Steam and splashes must stay out where a plastic cover meets the cast end of a robot joint (IP54). Design the seal between them.

Take the joint's axis as datum. The casting's end face is flat, 120 mm outside with a 102 mm bore. The cover's rim is also 120 mm outside and 2.5 mm thick. Four steel sleeves, 4 mm across, cross the gap at radius 55, at 45°, 135°, 225° and 315°. They hold the gap at 1.3 mm whatever the screw torque. Each stands in a 4.3 mm seat in the casting, and its screw runs through it from outside. Round each sleeve the cover has a column, 6 mm across, that ends level with the rim. The cover is light nylon and must not bow between its screws. It comes off for service, and the sleeves come off with it. We use 200 a year.

A nylon cover held at four points cannot press hard, so the seal has to be soft. Closed-cell EPDM foam stands steam and does not soak it up. At 2 mm thick it is squeezed to 1.3, which is 35%.

I cut it flat by laser, so no die is needed. It is 119.6 mm outside, to stay just inside the joint's edge, and 102.1 inside, to stay out of the bore. The four holes are 4 mm, the size of the sleeves, which hold the ring in place. They end at radius 57, while the cover's rim presses from 57.5 outward, so the sealing line runs unbroken outside every screw. Water can also creep down a screw and out under its sleeve, inside that line. There the cover's column squeezes the foam all round the sleeve, on a ring (6 - 4.3) / 2 = 0.85 mm wide on the casting, and shuts that way too.

The model, in CadQuery:

```python
"""Gasket large."""

import cadquery as cq

rear_d = 102  # the housing's bore behind the motor
GASKET_T = 2

# the cap
d = 120
m = 3
screw_r = 55
sleeve_d = m + 1

result = (
    cq.Workplane("XY")
    .circle((d - 0.4) / 2)
    .circle((rear_d + 0.1) / 2)
    .extrude(GASKET_T)
    .cut(
        cq.Workplane("XY")
        .polarArray(screw_r, 45, 360, 4)
        .circle(sleeve_d / 2)
        .extrude(GASKET_T)
    )
)
```
